- Takes the drive off the motor of a micro servo.
- Datum: the free end of the motor's shaft, depths measured down from it.
- Shaft: 1.0 mm, with a straight knurl 1.06 mm across from depth 0.2 to 0.9. The motor's boss ends at depth 3.05.
- Drives a nylon wheel: 47 teeth, module 0.2, 20°, profile shift -0.5 once swollen in room air, tip radius 4.8 mm, 5.6 mm away. It lies at depth 1.4 to 2.2 and can float up 0.15 mm.
- Another wheel passes 0.2 mm above the shaft's end and reaches to 0.8 mm from its axis.
- 1 mN·m at stall, up to 29,000 rpm, greased, -10 to 50 °C.
- 200,000 a year, fitted from above.

At module 0.2, 5.6 mm between axes makes 56 teeth, so 9 are left for the pinion. Its tooth roots lie on a 1.46 mm circle round a 1 mm shaft, which leaves about 0.2 mm of wall. A press fit there would strain the thinnest section.

So grip and teeth are separated. A hub 2.8 mm across and 1.0 mm high sits on the knurl with a 0.97 mm bore and 0.9 mm of wall. Below it the bore opens to 1.10 mm and slips over the shaft. The knurl, 1.06 mm across, has to pass through it to reach the hub: a bore of 1.03 mm would clear the plain shaft, but the thin wall would be forced over the knurl with 0.03 mm of interference. At 1.10 mm the bore clears the knurl by 0.02 mm a side and leaves 0.18 mm of wall. The grip has to hold 1 mN·m, or 2 N at the shaft's surface.

The hub is uppermost, between the two wheels, and clears the driven one by 0.25 mm when that floats up. The teeth are 1.45 mm long and cover the wheel's face wherever it floats.

PA6 flows readily into the thin wall, so the pinion is injection moulded. Hub, teeth and core pin lie in one tool half, which keeps the teeth true to the bore.

The model, in CadQuery:

```python
"""Motor pinion. Nine teeth on a thick hub. Only the hub grips the motor's knurl; the thin wall under the teeth slips over the shaft.
Drawn upside down: Z is the depth from the free end of the motor's shaft, with which the hub is flush."""

import math
import cadquery as cq

PRESSURE_ANGLE = 20
STAGE_1 = dict(module=0.2, pinion=9, wheel=47, shift=0.5, tips=(0.9, 1.2), backlash=0.03, swell=0.2)
ROOT_CLEARANCE, ROOT_ROUND = 0.15, {"pinion": 0.35, "wheel": 0.78}  # in modules: under the mate's tip, and the depth of the round root
PINION_H = 2.45
PINION_HUB_D = 2.8
PINION_HUB_H = 1.0
PINION_GRIP_D, PINION_SLIP_D, PINION_CHAMFER = 0.97, 1.1, 0.1  # the 1.06 knurl passes through the slip bore to reach the grip


def level(z):
    return cq.Workplane("XY", origin=(0, 0, z))


def polar(radius, degrees):
    return radius * math.cos(math.radians(degrees)), radius * math.sin(math.radians(degrees))


def gear_sizes(stage, member):
    """Teeth, profile shift, root radius and tip radius of a stage's "pinion" or "wheel"."""
    teeth = stage[member]
    shift, (addendum, mate) = (stage["shift"], stage["tips"]) if member == "pinion" else (-stage["shift"] - stage.get("swell", 0), stage["tips"][::-1])
    return teeth, shift, stage["module"] * (teeth / 2 + shift - mate - ROOT_CLEARANCE), stage["module"] * (teeth / 2 + shift + addendum)


def gear_plan(z, stage, member, facing):
    """Involute teeth with round roots at height z. A pinion turns a tooth towards facing (degrees), a wheel a gap."""
    teeth, shift, root, tip = gear_sizes(stage, member)
    module, alpha, pitch = stage["module"], math.radians(PRESSURE_ANGLE), 360 / teeth
    base = module * teeth / 2 * math.cos(alpha)

    def half_tooth(radius):
        roll = math.acos(min(base / radius, 1))
        at_pitch = (math.pi / 2 + 2 * shift * math.tan(alpha) - stage["backlash"] / module / 2) / teeth
        return math.degrees(at_pitch + math.tan(alpha) - alpha - math.tan(roll) + roll)

    foot = root + ROOT_ROUND[member] * module
    start = max(foot, base)
    radii = [start + (tip - start) * (k / 6) ** 1.5 for k in range(7)]
    lean = math.degrees(math.acos(base / start)) - half_tooth(foot)  # of the flank at its foot
    first = facing + (pitch / 2 if member == "wheel" else 0)
    plan = level(z).moveTo(*polar(foot, first - half_tooth(foot)))
    for k in range(teeth):
        middle = first + pitch * k
        rising = [polar(r, middle - half_tooth(r)) for r in radii]
        falling = [polar(r, middle + half_tooth(r)) for r in reversed(radii)]
        if foot < base:  # inside the base circle the flanks are radial
            plan = plan.lineTo(*rising[0])
        plan = (
            plan.spline(rising[1:], includeCurrent=True)
            .threePointArc(polar(tip, middle), falling[0])
            .spline(falling[1:], includeCurrent=True)
        )
        if foot < base:
            plan = plan.lineTo(*polar(foot, middle + half_tooth(foot)))
        plan = plan.spline(
            [polar(root, middle + pitch / 2), polar(foot, middle + pitch - half_tooth(foot))],
            tangents=[polar(-1, middle - lean), polar(1, middle + pitch + lean)],
            includeCurrent=True,
        )
    return plan.close()


hub = cq.Workplane("XY").circle(PINION_HUB_D / 2).extrude(PINION_HUB_H)
toothing = gear_plan(PINION_HUB_H, STAGE_1, "pinion", 0).extrude(PINION_H - PINION_HUB_H)

grip, slip = PINION_GRIP_D / 2, PINION_SLIP_D / 2
bore = (
    cq.Workplane("XZ")
    .polyline([(0, 0), (grip, 0), (grip, PINION_HUB_H - PINION_CHAMFER), (slip, PINION_HUB_H), (slip, PINION_H - PINION_CHAMFER),
               (slip + PINION_CHAMFER / 2, PINION_H), (0, PINION_H)])
    .close()
    .revolve(360, (0, 0, 0), (0, 1, 0))
)

result = hub.union(toothing).cut(bore)
```
